- Carries the power and control units of a benchtop assembly machine; draws out rearward for service. 60 a year.
- Slides in two plastic grooves, 4.4 mm wide, 6.4 deep and 530 long, floors 744.8 apart. It passes 10.5 above a sill.
- x from the middle, y from the grooves' front end.
- M4 screw pairs from above, as (x; y) pitch. Along y: (±126, ±162, ±200, ±238; 360) 120; (±326; 315) 162; (±217; 111) 172; (±316; 470) 82; (±346; 470) 102. Along x: (±210; 500) 152; (87; 503) 62; (−87; 503) 57; (±62.5; 360) and (0; 500) 50.
- Three supplies at (0, ±117; 111), screwed from below into M4 threads 50 × 150 apart; heads and washers take 2.7 mm.
- Two boards at (±326; 111), M3 from above, 60 × 110.
- Load: about 9 kg, spread out.
- Must be bonded to the supplies' earthed cases.

Everything sits on one level, so a flat sheet does the job. It is 4 mm 5052, laser-cut with all its holes in one setting and then tapped.

At 744 × 530 mm it has 0.4 mm of play at each groove floor and 0.4 mm in thickness, enough to slide by hand.

The long span is the risk. With its own 4 kg the load is about 130 N over 738 mm, and 5WL³/384EI gives a sag of 3.5 mm. With 2.7 mm of screw heads underneath, 4.3 mm remain above the sill.

Four millimetres also gives an M4 screw a thread as long as its diameter. Units can therefore be changed from above, with no nuts to hold underneath. Only the supplies have 4.5 mm clearance holes, because their threads are in their cases.

The sheet stays bare, so that serrated washers under the supplies' screws make the earth bond.

The part in OpenSCAD (millimetres):

```openscad
// Electrical plate. A drawer in two runners. The grooves' front end lies on y = 75, and the plate's top on z = 0.

$fn = 96;

AIR_INLET_X = 87;
TRAY_W = 744;  // the electrical plate
TRAY_Y = [75, 605];
TRAY_T = 4;
TRAY_R = 1.5;

// name, length, places as [x, y, turn]
UNITS = [
    ["Stepper drive", 108, [for (s = [-1, 1], x = [162, 200, 238]) [s * x, 435, 90]]],
    ["Bus clamp", 108, [for (s = [-1, 1]) [s * 126, 435, 90]]],
    ["Driver controller", 150, [for (s = [-1, 1]) [s * 326, 390, 90]]],
    ["Motion controller", 160, [for (s = [-1, 1]) [s * 217, 186, 90]]],
    ["Plug strip", 140, [for (s = [-1, 1]) [s * 210, 575, 0]]],
    ["Press valve", 70, [for (s = [-1, 1]) [s * 316, 545, 90]]],
    ["Ejector", 90, [for (s = [-1, 1]) [s * 346, 545, 90]]],
    ["Air manifold", 50, [[AIR_INLET_X, 578, 0]]],
    ["Pressure switch", 45, [[-AIR_INLET_X, 578, 0]]],
];
UNIT_EAR = 6;
DIN_RAIL_AT = [[-62.5, 435, 0], [62.5, 435, 0], [0, 575, 0]];
DIN_RAIL_PITCH = 50;
DRIVE_SUPPLY_AT = [for (s = [-1, 1]) [s * 117, 186, 90]];
LOGIC_SUPPLY_AT = [0, 186, 90];
BOARD_AT = [for (s = [-1, 1]) [s * 326, 186, 90]];
BOARD_HOLES = [110, 60];
CLEAR_M4 = 4.5;
SUPPLY_HOLES = [[-75, -25], [-75, 25], [75, -25], [75, 25]];  // threaded holes in the base, x and y

function pair(v) = [-v, v];

// The four corners of a rectangle.
function grid(dx, dy) = [for (i = pair(dx / 2), j = pair(dy / 2)) [i, j]];

function unit_holes(unit) = [for (x = pair(unit[1] / 2 + UNIT_EAR)) [x, 0]];

// The same holes at each place. One of a thread's own diameter is tapped.
module holes(places, points, d) {
    for (at = places)
        translate([at[0], at[1]])
            rotate(at[2])
                for (p = points)
                    translate(p)
                        circle(d = d);
}

module rounded(us, vs, r) {
    offset(r = r)
        offset(delta = -r)
            translate([us[0], vs[0]])
                square([us[1] - us[0], vs[1] - vs[0]]);
}

// For the units that are screwed down from above.
module tray_holes() {
    for (unit = UNITS)
        holes(unit[2], unit_holes(unit), 4);
}

module plate() {
    translate([0, 0, -TRAY_T])
        linear_extrude(height = TRAY_T)
            difference() {
                rounded(pair(TRAY_W / 2), TRAY_Y, TRAY_R);
                tray_holes();
                holes(DIN_RAIL_AT, [for (dx = pair(DIN_RAIL_PITCH / 2)) [dx, 0]], 4);
                holes(concat(DRIVE_SUPPLY_AT, [LOGIC_SUPPLY_AT]), SUPPLY_HOLES, CLEAR_M4);
                holes(BOARD_AT, grid(BOARD_HOLES[0], BOARD_HOLES[1]), 3);
            }
}

plate();
```
